At the back of a display animal's head, a foam shell 20 mm thick needs a light inner rib, in two halves that join at the middle plane. The shell's outside here is 243 mm high and 93 mm wide on each side, fullest at half height, and a straight cross rod from the skull meets each half about 150 mm above the lowest point. The head sits far out on a driven neck, so every gram counts, yet the rib must take 35 N of wind and weight over both halves; the yearly need is 60 halves.

Weight speaks for thin wire, and the load allows it. Each half takes about 17 N, about two thirds of it below the cross rod at a mean arm of 65 mm. On 4 mm wire that is 11.5 N x 65 mm / 6.3 mm³, near 119 MPa, which S235 carries.

The wire's centre runs 20.5 mm inside the skin. It then presses 1.5 mm into the 20 mm shell and gives the glue a groove to hold in. Over the wire the half comes out about 206 mm high and 74.5 mm deep; its centre line measures 202 by 72.5 mm.

Six equal bends of 30 degrees join seven straights that each touch the oval. This follows the foam closely enough, and every bend ends at the same angle. The radius grows from 20 mm near the ends to almost 100 mm at the side, so each of the three radii needs its own former and its own overbend, from about half a degree at the tightest to about 3 degrees at the widest. As the wire lies in one plane, the same piece turned over serves the other side. The two are welded end to end at top and bottom.

The part in CadQuery (millimetres):

```python
"""Skull hoop A: one half, flat in the XY plane. The origin is the lower end of the wire's centre line, 20.5 mm inside the shell's lowest point; x runs to the upper end, y outward."""

import math
from itertools import pairwise
import cadquery as cq

NECK_WIRE = 4
NECK_WALL = 20
SKULL_HOOPS = (25, 28)
HOOP_TURN, BED = 30, 1.5  # each bend in degrees; how far the wire presses into the foam
TRUNK = [
    (1338, 1810, 1338, 1860, 22, 2.0, 0.5), (1322, 1735, 1322, 1958, 85, 2.0, 0.5), (1275, 1650, 1275, 2024, 145, 2.1, 0.5),
    (1200, 1580, 1200, 2085, 192, 2.2, 0.5), (1110, 1538, 1110, 2140, 222, 2.2, 0.5), (1000, 1510, 1000, 2180, 236, 2.3, 0.5),
    (850, 1472, 850, 2200, 254, 2.3, 0.48), (700, 1442, 700, 2213, 278, 2.3, 0.45), (550, 1431, 555, 2246, 286, 2.3, 0.44),
    (400, 1443, 440, 2303, 276, 2.3, 0.43), (250, 1482, 360, 2348, 256, 2.3, 0.44), (90, 1545, 300, 2384, 240, 2.3, 0.46),
    (-70, 1640, 250, 2414, 224, 2.3, 0.48), (-170, 1810, 205, 2441, 204, 2.3, 0.5), (-172, 2010, 150, 2474, 180, 2.2, 0.52),
    (-222, 2175, 80, 2520, 160, 2.1, 0.52), (-310, 2333, -18, 2585, 141, 2.1, 0.52), (-394, 2484, -104, 2675, 127, 2.1, 0.52),
    (-468, 2635, -185, 2791, 117, 2.1, 0.52), (-533, 2787, -262, 2920, 111, 2.1, 0.52), (-588, 2939, -331, 3050, 107, 2.1, 0.52),
    (-642, 3076, -385, 3177, 104, 2.1, 0.52), (-684, 3181, -436, 3285, 100, 2.1, 0.5), (-716, 3269, -503, 3399, 96, 2.1, 0.5),
    (-747, 3323, -577, 3492, 94, 2.1, 0.5), (-788, 3358, -666, 3568, 93, 2.1, 0.5), (-836, 3372, -777, 3629, 94, 2.2, 0.5),
    (-890, 3370, -885, 3653, 97, 2.3, 0.53), (-950, 3376, -985, 3664, 100, 2.4, 0.55), (-1020, 3380, -1068, 3636, 97, 2.4, 0.53),
    (-1090, 3380, -1140, 3568, 80, 2.3, 0.45), (-1150, 3368, -1198, 3488, 62, 2.3, 0.38), (-1205, 3340, -1243, 3432, 54, 2.4, 0.36),
    (-1255, 3308, -1288, 3402, 55, 2.4, 0.36), (-1296, 3279, -1326, 3358, 50, 2.4, 0.38), (-1322, 3270, -1342, 3318, 34, 2.2, 0.45),
    (-1337, 3279, -1343, 3295, 12, 2.0, 0.5)]


def rim_point(row, degrees):
    """A point on a row's outline, x from its lower edge to its upper edge: 0 at its upper edge, 90 on the right, 180 at its lower edge."""
    ax, az, bx, bz, half, full, widest = row
    c, s = (math.copysign(abs(v) ** (2 / full), v) for v in (math.cos(math.radians(degrees)), math.sin(math.radians(degrees))))
    t = widest + c * (1 - widest if c > 0 else widest)
    return cq.Vector(t * math.hypot(bx - ax, bz - az), half * s)


def inset(rows, wall):
    """The rows of the room under a wall."""
    out = []
    for k, row in enumerate(rows):
        before, after, edges = rows[max(k - 1, 0)], rows[min(k + 1, len(rows) - 1)], []
        for i, way in ((0, wall), (2, -wall)):
            turn = math.atan2(after[i + 1] - before[i + 1], after[i] - before[i])
            edges += [row[i] + way * math.sin(turn), row[i + 1] - way * math.cos(turn)]
        out.append((*edges, row[4] - wall, *row[5:]))
    return out


def polar(radius, degrees):
    return (radius * math.cos(math.radians(degrees)), radius * math.sin(math.radians(degrees)))


def bent_line(points, radii):
    """Straights between the points, joined by bends of the given radii."""
    path = cq.Workplane("XY").moveTo(points[0].x, points[0].y)
    for a, b, c, radius in zip(points, points[1:], points[2:], radii):
        cut = radius * math.tan(math.radians(HOOP_TURN / 2))
        start = b - (b - a).normalized() * cut
        end = b + (c - b).normalized() * cut
        path = path.lineTo(start.x, start.y).tangentArcPoint((end.x, end.y), relative=False)
    return path.lineTo(points[-1].x, points[-1].y)


def hoop_line(k):
    """Half a hoop: seven straights that touch the row's outline, with six equal turns between them."""
    row = inset(TRUNK, NECK_WALL + NECK_WIRE / 2 - BED)[k]
    outline = [rim_point(row, a) for a in range(181)]
    normals = [cq.Vector(*polar(1, HOOP_TURN * n)) for n in range(180 // HOOP_TURN + 1)]
    touches = [max(outline, key=normal.dot) for normal in normals]
    points, radii = [cq.Vector(round(touches[0].x), 0)], []
    for (m, n), (p, q) in zip(pairwise(normals), pairwise(touches)):
        a, b, det = round(m.dot(p)), round(n.dot(q)), m.cross(n).z
        points.append(cq.Vector((a * n.y - b * m.y) / det, (b * m.x - a * n.x) / det))
        room = min((points[-1] - p).Length, (points[-1] - q).Length) - (2 if min(p.y, q.y) < 1 else 1) * NECK_WIRE - 1
        radii.append(max(5 * math.floor(room / math.tan(math.radians(HOOP_TURN / 2)) / 5), 10))
    return [*points, cq.Vector(round(touches[-1].x), 0)], radii


points, radii = hoop_line(SKULL_HOOPS[0])

result = (
    cq.Workplane("XZ", origin=(points[0].x, 0, 0))
    .circle(NECK_WIRE / 2)
    .sweep(bent_line(points, radii), transition="transformed")
)
```
